Survey boats leave the yard with a spare 60 mm hole through the bottom, where a customer may later fit a probe. Until then this part closes it from inside. With the hole's centre as datum, six M5 screws come up through the 4 mm plastic skin on an 84 mm circle, evenly spaced. A rubber gasket, 3 mm thick and 64 mm in bore, lies on the skin and is squeezed to 2.5 mm; lock nuts bear on your part. The nearest fitting inside is 61 mm from the centre. Sea water stands against the part all the time, under up to a metre of head. The customer must be able to cut his own opening in it. Twelve are needed each year.

Pressure hardly matters here: a metre of water on a 64 mm circle is 10 kPa × 0.0032 m² = 32 N. Corrosion and later drilling decide the material. Stainless 316 needs no coating, so a customer's new hole leaves no bare edge to protect, as it would in anodised aluminium. It is not proof against standing sea water, though: it can pit in the crevice under a gasket, both this one and that of a customer's probe. The plate must therefore come off once a year, and be replaced if it is pitted there.

The plate is a flat disc, 104 mm across and 4 mm thick, laser cut with its six 5.5 mm holes. That diameter leaves 7 mm of metal outside each hole and keeps 9 mm clear of the nearest fitting. The screws are 42 mm apart, and the plate has to press the gasket evenly between them. The middle stays whole, so the full 60 mm opening is free for whatever the probe needs.

CAD program (CadQuery, mm):

```python
"""Payload plate."""

import cadquery as cq

PORT_PLATE_D = 104
PORT_PCD = 84
PORT_T = 4

d = 5.5

result = (
    cq.Workplane("XY")
    .circle(PORT_PLATE_D / 2)
    .polarArray(PORT_PCD / 2, 0, 360, 6)
    .circle(d / 2)
    .extrude(PORT_T)
)
```
